Ten identical ribs in each chemical delivery system, 200 a year, stand in the sumps of two drum cabinets and carry the deck and a loose grating with a 400 kg drum on it. In each sump five stand 160 mm apart in level grooves 12.4 mm wide, whose bottoms are 16 mm above the plant floor, and the deck and grating lie at 64 mm; the sump is 636 mm from front to back, and its rearmost 30 mm is a gutter that liquid must reach freely from between the ribs. The drum's flat foot, 460 mm across, is centred over the middle rib, 333 mm from the front, the joint between deck and grating lies along the middle of the outermost ribs, and spilled acids, ammonia solution or hydrogen peroxide may cover them at up to 60 °C.

The drum's weight should go straight down to the plant floor rather than bend the deck, so the rib is a plain upright strip, 606 x 48 x 12 mm. Its height fills the space between groove and deck (64 - 16).

The drum's foot crosses three ribs, over 460 mm of the middle one and 330 mm of each neighbour. That gives 3900 N / (1120 x 12 mm²) = 0.3 MPa, little for polypropylene even when warm. A strip only four times as high as it is thick won't buckle at that stress.

The 12 mm thickness also serves the outermost ribs, where it leaves 5 to 6 mm of support on each side of the joint between deck and grating.

The length stops where the gutter begins, so all the channels between the ribs drain into it. Polypropylene welds to the sump's floor, and a rectangle with no holes is quickly routed from sheet at 200 a year. It stands dilute acids and ammonia solution at 60 °C, but concentrated sulphuric acid attacks it when warm, and strong hydrogen peroxide slowly does too. Such a spill must be drained and rinsed out at once, not left standing round the ribs.

The model, in build123d:

```python
"""Sump rib, drawn lying flat and centred: x runs from front to back, and y is up in the sump."""

from build123d import *

WALL = 12
PLINTH = 64
GUTTER = 30  # each floor falls to a gutter along the back wall, with the drain and the leak sensor in it
SUMP_FALL = (25, 19, 13)
CAB_D = 660
CAB_IN = CAB_D - WALL
DADO = 3
RIB = (WALL, CAB_IN - GUTTER, SUMP_FALL[1] - DADO, PLINTH)


def mid(panel):
    return (panel[0] + panel[1]) / 2, (panel[2] + panel[3]) / 2


def span(panel):
    return panel[1] - panel[0], panel[3] - panel[2]


def board(panel, thickness=WALL, radius=0):
    """A centred plate under z = 0. Gives its face, on which places count as on the machine."""
    with BuildSketch() as outline:
        RectangleRounded(*span(panel), radius) if radius else Rectangle(*span(panel))
    extrude(outline.sketch, amount=-thickness)
    return Pos(*mid(panel)).inverse()


with BuildPart() as part:
    board(RIB)

result = part.part
```
